Coolant and chips must be kept out of a spindle nose that turns at up to 24,000 rpm, too fast for a rubbing lip. Air is to do it, blowing forward past this standing part.
- Front cover: a recess 87.5 mm across and 7 mm deep holds the part, which ends flush. Six M2.5 threads lie in its floor on an 80 mm circle, every 60° from 30°.
- Air at 1.5 bar comes through a 3 mm hole in that floor, on an 83 mm circle at 8.5°. Angles run clockwise from the top, seen from the tool.
- Turning steel ring: 65 mm across. It reaches from 7 mm ahead of the cover's face to 8.5 mm behind it.
- The air must leave evenly all round, through a gap of 0.15 mm that can be set at assembly.
- We build 300 spindles a year, with one in each.

At 24,000 rpm the turning ring's rim runs at pi x 0.065 x 400 = 82 m/s. If the two ever touch, steel on steel could seize, so this ring is bronze CuSn12, which wears away first. It is turned, with drilled screw holes.

The bore is 65.3 mm, which gives the 0.15 mm gap. The air enters at one point only. A groove behind the gap, 74 mm across and 3 mm deep, spreads it round the ring, and a slot 3 mm wide across the rear face leads it there from the cover's hole. In front of the groove the narrow land is 4 mm long with its chamfers.

A gap this small can't be left to chance. The outside is 87.34 mm, so the ring can shift by 0.08 mm in its recess. It is centred with a feeler strip before the six M2.5 screws are tightened. Their heads are sunk 3 mm deep, so none stands out into the chips.

The part in CadQuery (millimetres):

```python
"""Seal ring. Its front face lies on z = 0, and z points back into the spindle; x points to the top."""

import cadquery as cq

EDGE = 0.4  # chamfer on turned edges
LOOSE = 0.16
CAP = {2.5: (2.9, 5)}  # ISO 4762: hole, counterbore

AIR = 8.5
AIR_HOLE = 3
SEAL_D, SEAL_CIRCLE, SEAL_SCREWS = 87.5, 80, 6
SEAL_T = 7
SEAL_ROOM = (74, 3)
AIR_GAP = 0.15
RING_D = 65

SCREW = 2.5
LEDGE = SEAL_T - SEAL_ROOM[1]


def square_outer_corner(edge):
    """All turned edges but the inner corner at the foot of the recess."""
    at_ledge = abs(edge.Center().z - LEDGE) < 0.01
    return not (at_ledge and abs(edge.radius() - SEAL_ROOM[0] / 2) < 0.01)


ring = (
    cq.Workplane("XY")
    .circle((SEAL_D - LOOSE) / 2)
    .circle(RING_D / 2 + AIR_GAP)
    .extrude(SEAL_T)
    .faces(">Z")
    .workplane(origin=(0, 0, 0))
    .circle(SEAL_ROOM[0] / 2)
    .cutBlind(-SEAL_ROOM[1])
    .edges("%CIRCLE")
    .filter(square_outer_corner)
    .chamfer(EDGE)
)

# leads the air to the gap
air_slot = (
    cq.Workplane("XY", origin=(0, 0, LEDGE))
    .transformed(rotate=(0, 0, AIR))
    .center(SEAL_ROOM[0] / 2, 0)
    .slot2D(SEAL_D - SEAL_ROOM[0] + AIR_HOLE, AIR_HOLE)
    .extrude(SEAL_ROOM[1])
)
ring = ring.cut(air_slot)

# Screw holes
hole_d, counterbore_d = CAP[SCREW]
result = (
    ring.faces("<Z")
    .workplane(origin=(0, 0, 0))
    .polarArray(SEAL_CIRCLE / 2, 30, 360, SEAL_SCREWS)
    .cboreHole(hole_d, counterbore_d, SCREW + 0.5)
)
```
